Two of these carry a 25 kg spraying drone on its skids, so 300 are needed a year. Each forms a pair of legs joined at the top. All sizes are in the frame's own plane, from the skid's axis and the middle of the frame; the plane leans 15 degrees from plumb.

- The legs meet a 16 mm round skid at ±141 mm.
- The top member's axis lies 529.5 mm up. Two saddles, 20 mm long and bored 16.2 mm, hold it at ±72 mm and need a straight there. A plumb M4 screw through each saddle must stop it turning.
- A cross member joins the legs 238.6 mm up, where their axes pass ±128.5 mm.
- A hard landing puts 184 N up each leg. The cross member is tied, so the legs can't spread.
- Wet with farm chemicals, knocked about in vans.

One continuous tube gives both legs and the top without a joint at the loaded corners. I use 6061 tube, 16 × 1.5 mm, which fits the saddles with room for a powder coat. It is bent and welded in the T4 temper, not annealed, then aged to T6, so that the weld zones regain strength.

The given points set a 3 degree inward slope on each leg. The bends have a 32 mm radius, twice the diameter. That leaves the top straight out to 83 mm, just past the saddles' ends at 82 mm. A much larger bend would run into them.

The lower ends are coped to the skid's 16 mm round for a full weld. A 4.2 mm plumb hole at each saddle takes the key screw and vents the tube during welding. That hole is the weakest section: 184 N × 69 mm = 12.7 N m on about 144 mm³ gives 88 MPa, well under the aged alloy's yield.

CAD program (CadQuery, mm):

```python
"""Leg hoop. Its ends are coped to the skid. The saddles' key screws pass through its top; their holes vent it while it is welded."""

from math import cos, radians, sin, tan
import cadquery as cq

BOTTOM_Z = 529
LEG_D, LEG_WALL, BEND_R, LEG_LEAN, LEG_SPLAY = 16, 1.5, 32, 15, 3
FOOT_D = 19
SKID_Z, SKID_HALF, LEG_X, COPE = FOOT_D / 2, 214, 141, 4
HOOP_Z = BOTTOM_Z - LEG_D / 2
HOOP_H = (HOOP_Z - SKID_Z) / cos(radians(LEG_LEAN))
HOOP_KEY_HOLE = 4.2
SADDLE_X = 72


def leg_x(height):
    return LEG_X - height * tan(radians(LEG_SPLAY))


# where the bends meet the legs and the top
SETBACK = BEND_R * tan(radians((90 - LEG_SPLAY) / 2))
BEND_X = leg_x(HOOP_H) + SETBACK * sin(radians(LEG_SPLAY))
BEND_Y = HOOP_H - SETBACK * cos(radians(LEG_SPLAY))
TOP_X = leg_x(HOOP_H) - SETBACK

HOOP_PATH = (
    cq.Workplane("XY")
    .moveTo(-leg_x(COPE), COPE)
    .lineTo(-BEND_X, BEND_Y)
    .tangentArcPoint((-TOP_X, HOOP_H), relative=False)
    .lineTo(TOP_X, HOOP_H)
    .tangentArcPoint((BEND_X, BEND_Y), relative=False)
    .lineTo(leg_x(COPE), COPE)
)
LEG_UP = (0, cos(radians(LEG_LEAN)), sin(radians(LEG_LEAN)))  # plumb, in the leaning frame

leg_end = cq.Plane(
    origin=(-leg_x(COPE), COPE, 0),
    xDir=(0, 0, 1),
    normal=(sin(radians(LEG_SPLAY)), cos(radians(LEG_SPLAY)), 0),
)
hoop = cq.Workplane(leg_end).circle(LEG_D / 2).circle(LEG_D / 2 - LEG_WALL).sweep(HOOP_PATH)

skid = cq.Workplane("YZ").circle(LEG_D / 2).extrude(SKID_HALF, both=True)
key_holes = (
    cq.Workplane(cq.Plane(origin=(0, HOOP_H, 0), xDir=(1, 0, 0), normal=LEG_UP))
    .pushPoints([(-SADDLE_X, 0), (SADDLE_X, 0)])
    .circle(HOOP_KEY_HOLE / 2)
    .extrude(LEG_D, both=True)
)

result = hoop.cut(skid).cut(key_holes)
```
